Between a breaker's bimetal and its wire terminal sits this conductor, which is also bent slightly to calibrate the trip. X runs back from the case's shoulder, Y up from its load end, in mm.

- The bimetal, 6 wide, is brazed on top at Y 28.6, from X −0.4.
- An M3 screw pushes up from below at X 3.1.
- The case grips the strap at X 13 and X 22, centred on Y 23.5.
- It ends in a lug window 6.6 wide and 6.1 high. It lies on the window's rear wall, centred at (30.7, 17.2) and leaning 12° back toward the bottom. The lug is 10 long, and wire up to 3.7 across shares the window.
- Carry 35 A in 40 °C air; clamping force 2.2 kN.
- 450,000 a year.

The lug's window sets the section. A width of 6.3 mm fits with 0.15 mm a side, and 1.6 mm of thickness leaves 4.5 mm for the wire. That is 10.1 mm² of copper, or 3.5 A/mm² at 35 A.

The strap has one width throughout, so it is simply parted from strip and bent three times in a progressive die, at a radius equal to its thickness. It is tinned except where the bimetal is brazed on.

From the bimetal it steps down at 45° to a straight run, which gives the case a flat length to grip. It then turns down into the lug along the 12° lean. Only the part in front of the first grip bends when the screw turns, with a lever of about 10 mm. Pulls on the wire end at the grips and don't reach the bimetal.

The model, in CadQuery:

```python
"""Load strap."""

from math import radians, tan
import cadquery as cq

FRONT_WALL = -1  # its inner face
STRAP_T, STRAP_R = 1.6, 1.6
BIMETAL_Y = 28.6
BIMETAL_FROM = FRONT_WALL + 0.6
LUG_ANGLE = 12
LUG_PLACE = cq.Location((11.5, 13.1, 0), (0, 0, LUG_ANGLE))
LUG_L = 10
WIRE_TO = 19.6
LOAD_W, LOAD_Y, LOAD_KNEE, LOAD_RUN = 6.3, BIMETAL_Y - STRAP_T / 2, 6.5, 23.5
LOAD_END = (LUG_PLACE * cq.Location((WIRE_TO - STRAP_T / 2, -LUG_L / 2, 0))).toTuple()[0]
LOAD_PATH = [(BIMETAL_FROM, LOAD_Y), (LOAD_KNEE, LOAD_Y), (LOAD_KNEE + LOAD_Y - LOAD_RUN, LOAD_RUN),
             (LOAD_END[0] - (LOAD_RUN - LOAD_END[1]) * tan(radians(LUG_ANGLE)), LOAD_RUN), (LOAD_END[0], LOAD_END[1])]


def band(path, t, r, w):
    """A strip of thickness t and width w that is bent along path with inner radius r."""
    points = [cq.Vector(x, y, 0) for x, y in path]
    runs = [(b - a).normalized() for a, b in zip(points, points[1:])]
    normals = [cq.Vector(-d.y, d.x, 0) for d in runs]
    # half the thickness, mitred at the bends and square at the ends
    mitres = [(a + b) * (t / 2 / (1 + a.dot(b)))
              for a, b in zip(normals[:1] + normals, normals + normals[-1:])]
    left = [p + m for p, m in zip(points, mitres)]
    right = [p - m for p, m in zip(points, mitres)]

    strip = (
        cq.Workplane("XY", origin=(0, 0, -w / 2))
        .polyline([(p.x, p.y) for p in left + right[::-1]])
        .close()
        .extrude(w)
    )
    for i in range(1, len(points) - 1):
        turns_left = runs[i - 1].cross(runs[i]).z > 0
        inner, outer = (left[i], right[i]) if turns_left else (right[i], left[i])
        strip = strip.edges(cq.selectors.NearestToPointSelector(inner.toTuple())).fillet(r)
        strip = strip.edges(cq.selectors.NearestToPointSelector(outer.toTuple())).fillet(r + t)
    return strip


strap = band(LOAD_PATH, STRAP_T, STRAP_R, LOAD_W)

result = strap
```
